Two parallel steel bearers, 160 mm high and with their flat inner sides 1,760 mm apart, carry the radiator of a large generator set, and three of these ties join them. One tie stands at the bearers' front end; one lies under the radiator, where it must also close the 160 mm between the bearers' underside and the radiator against returning hot air; the third meets the ends of the skid's two rails, whose webs lie 250 mm inside the bearers. There each bearer can push the tie upward with up to 24 kN, and 120 ties a year are needed.

One piece has to serve in three places, so the hardest demand of each sets its shape. Under the radiator it must be a closed wall 160 mm high. At the skid's end it must carry 24 kN from each bearer across 250 mm to the rail, which is 24 × 0.25 = 6 kNm.

A channel 160 × 80 × 8 in S235 meets both. Its web closes the gap under the radiator, and its section of 117 cm³ sees about 51 MPa at the skid's end. The flat web also gives the rails a face to be welded to.

The tie is sawn square to 1,760 mm, so that its ends butt against the bearers' flat sides and can be welded there. It has no holes, because nothing is bolted to it.

CAD program (build123d, mm):

```python
"""Bearer tie."""

from functools import cache
from build123d import *

BEARER = (80, 160, 8)
BEARER_Y = 880


def prism(outline, plane, amount, mode=Mode.ADD, both=False):
    """Extrudes a sketch, or a list of corners, along the plane's normal."""
    with BuildSketch(plane) as sketch:
        add(Face(Wire.make_polygon(outline)) if isinstance(outline, list) else outline)
    extrude(sketch.sketch, amount=amount, dir=plane.z_dir, both=both, mode=mode)


def channel_section(w, h, wall):
    return [(0, 0), (w, 0), (w, wall), (wall, wall), (wall, h - wall), (w, h - wall), (w, h), (0, h)]


def member(section, plane, length, both=False):
    """A sawn length of a section."""
    with BuildPart() as part:
        prism(section, plane, length / 2 if both else length, both=both)
    return part.part


@cache
def make_bearer_tie():
    return member(channel_section(*BEARER), Plane.XZ, 2 * BEARER_Y, both=True)


result = make_bearer_tie()
```
